Design the upright member that carries a helicopter's belt drive; 20 a year. From the lower pulley's axis, it bolts to the front of four frame lugs with 10.5 mm holes, 110 mm to each side, 176.5 below and 267.5 above. It holds the pulley's axle (40 mm pilot, four M8 on a 62 mm circle) and, 378 above, a 71 mm bearing housing that is lined up on its shaft (four M6 on 88 mm). An idler lever pivots on an M12 screw 100 right and 15 below. Its 30 mm boss swings through the plane near 102 right, 60 above; the actuator's fixed pin (20 mm pilot, M10) sits 108 left, 60 above. A servo shelf rests on top, 438 above, and is held by two M8 screws from above, 24 and 44 left, at the member's mid-thickness. The belts pull up with 3.6 kN, 121 mm ahead of the lugs. Frame tubes leave 305 mm of width.

All these axes must keep their distances, so one plate of 16 mm 6061 carries them, with its bores milled in one clamping. The belts load it out of its plane: 3.6 kN x 113 mm to mid-thickness is 407 N m. I estimate about 65 MPa from that and up to 0.45 degrees of tilt at the axle, still to be measured.

The plate is 264 mm wide. Its four M10 threads let the frame screws go in from behind without nuts. The upper bore is 72 mm for a 71 mm housing, which leaves 0.5 mm all round to line up the shaft. The axle's pilot is a close 40 mm bore.

A notch in the right edge lets the lever's boss swing through. The actuator's pin has a 20 mm pilot bore, 6 mm deep. Two windows and an open arch between the legs take out weight. Two M8 threads in the top edge hold the shelf.

CAD program (CadQuery, mm):

```python
"""Bulkhead. x runs to the right, y up from the ground and z aft from the front face; the lower pulley's axis lies at x = 0, y = 1090.
The aircraft's own x runs aft, its y to the right and its z up."""

import math
import cadquery as cq

DRIVE_Z = 1468  # input shaft, tail shaft and tail rotor
CRANK_Z = 1090
TUBE = 25
FRAME_H = 500
PAD_T, CASE_HALF = 12, 58
HIGH_Z = DRIVE_Z - CASE_HALF - PAD_T - TUBE / 2
LOW_Z = HIGH_Z - FRAME_H
IDLER_PIVOT_Y = 100
IDLER_PIVOT_Z = 1075
BULKHEAD_T = 16
DECK_T = 12
DECK_Z = DRIVE_Z + CASE_HALF + DECK_T
SIDES = (-1, 1)


def outline(corners):
    """A closed outline through corners (x, y, radius)."""
    points = [cq.Vector(x, y) for x, y, _ in corners]
    path = cq.Workplane("XY")
    for k, point in enumerate(points):
        radius = corners[k][2]
        back = (points[k - 1] - point).normalized()
        ahead = (points[(k + 1) % len(points)] - point).normalized()
        half = back.getAngle(ahead) / 2
        reach = radius / math.tan(half)
        start, end = point + back * reach, point + ahead * reach
        middle = point + (back + ahead).normalized() * (radius / math.sin(half) - radius)
        path = path.lineTo(start.x, start.y) if k else path.moveTo(start.x, start.y)
        path = path.threePointArc((middle.x, middle.y), (end.x, end.y))
    return path.close()


def oblong(x0, x1, y0, y1, radius):
    return [(x0, y0, radius), (x1, y0, radius), (x1, y1, radius), (x0, y1, radius)]


def left_of_centre(corners):
    """The mirror image of corners for x > 0."""
    return [(-x, y, radius) for x, y, radius in reversed(corners)]


BULKHEAD_BOLT_Y = 110
LUG_REACH = 28
AXLE_PILOT = 40
PULLEY_BEARING = (35, 62, 14)
CLUTCH_ARM, CLUTCH_LEAN = 75, -1.5  # from the arm's pivot to the actuator's pin
CLUTCH_PILOT = 20
CLUTCH_PILOT_L = 6
CLUTCH_L = 210
CLUTCH_FOOT = (
    IDLER_PIVOT_Y - CLUTCH_ARM * math.sin(math.radians(CLUTCH_LEAN)) - CLUTCH_L,
    IDLER_PIVOT_Z + CLUTCH_ARM * math.cos(math.radians(CLUTCH_LEAN)),
)
SHELF_T = 10
BULKHEAD_TOP = DECK_Z - SHELF_T
BULKHEAD_LEG = [(108, 1040, 20), (108, 950, 20), (94, 930, 14), (94, 898, 12), (132, 898, 12)]
BULKHEAD_ARCH = [(96, 1422, 24), (60, 1478, 10), (46, 1416, 14)]
BULKHEAD = [
    *left_of_centre(BULKHEAD_LEG), *BULKHEAD_LEG,
    (132, 1112, 20), (70, 1124, 14), (70, 1180, 14), (132, 1270, 30), (132, HIGH_Z + 25, 20),
    (56, BULKHEAD_TOP, 8), (-56, BULKHEAD_TOP, 8), (-132, HIGH_Z + 25, 20),
]
BULKHEAD_WINDOWS = [
    [(-96, 1166, 24), (26, 1166, 20), (26, 1195, 20), (96, 1291, 20), *BULKHEAD_ARCH, *left_of_centre(BULKHEAD_ARCH)],
    oblong(-96, -52, 1062, 1132, 20),
]
BULKHEAD_BOLTS = [(side * BULKHEAD_BOLT_Y, y) for y in (LOW_Z + LUG_REACH, HIGH_Z - LUG_REACH) for side in SIDES]
SHELF_SCREWS = [(x, BULKHEAD_TOP, BULKHEAD_T / 2) for x in (-44, -24)]
HOUSING_D = PULLEY_BEARING[1] + 10

part = outline(BULKHEAD).extrude(BULKHEAD_T)
for window in BULKHEAD_WINDOWS:
    part = part.cut(outline(window).extrude(BULKHEAD_T))

# frame bolts, idler pivot and clutch actuator's foot
part = part.faces(">Z").workplane(origin=(0, 0, 0)).pushPoints(BULKHEAD_BOLTS).hole(10)
part = part.faces(">Z").workplane(origin=(IDLER_PIVOT_Y, IDLER_PIVOT_Z, 0)).hole(12)
part = part.faces(">Z").workplane(origin=(*CLUTCH_FOOT, 0)).cboreHole(10.5, CLUTCH_PILOT, CLUTCH_PILOT_L)

# bearing housing and lower pulley's axle, each with its four screws
for d, y, screw_d, radius in ((HOUSING_D, DRIVE_Z, 6, HOUSING_D / 2 + 8), (AXLE_PILOT, CRANK_Z, 8.5, 31)):
    part = part.faces(">Z").workplane(origin=(0, y, 0)).hole(d)
    part = part.faces(">Z").workplane(origin=(0, y, 0)).polarArray(radius, 45, 360, 4).hole(screw_d)

# M8 shelf screws, tapped 18 deep into the top edge
TAP_D, TAP_L = 8, 18
DRILL_D, DRILL_L = 6.8, 20.5
for place in SHELF_SCREWS:
    cutter = (
        cq.Workplane("XY", origin=place)
        .polyline([
            (0, 1), (TAP_D / 2, 1), (TAP_D / 2, -TAP_L), (DRILL_D / 2, -TAP_L),
            (DRILL_D / 2, -DRILL_L), (0, -DRILL_L - 0.3 * DRILL_D),
        ])
        .close()
        .revolve(360, (0, 0, 0), (0, 1, 0))
    )
    part = part.cut(cutter)

result = part
```
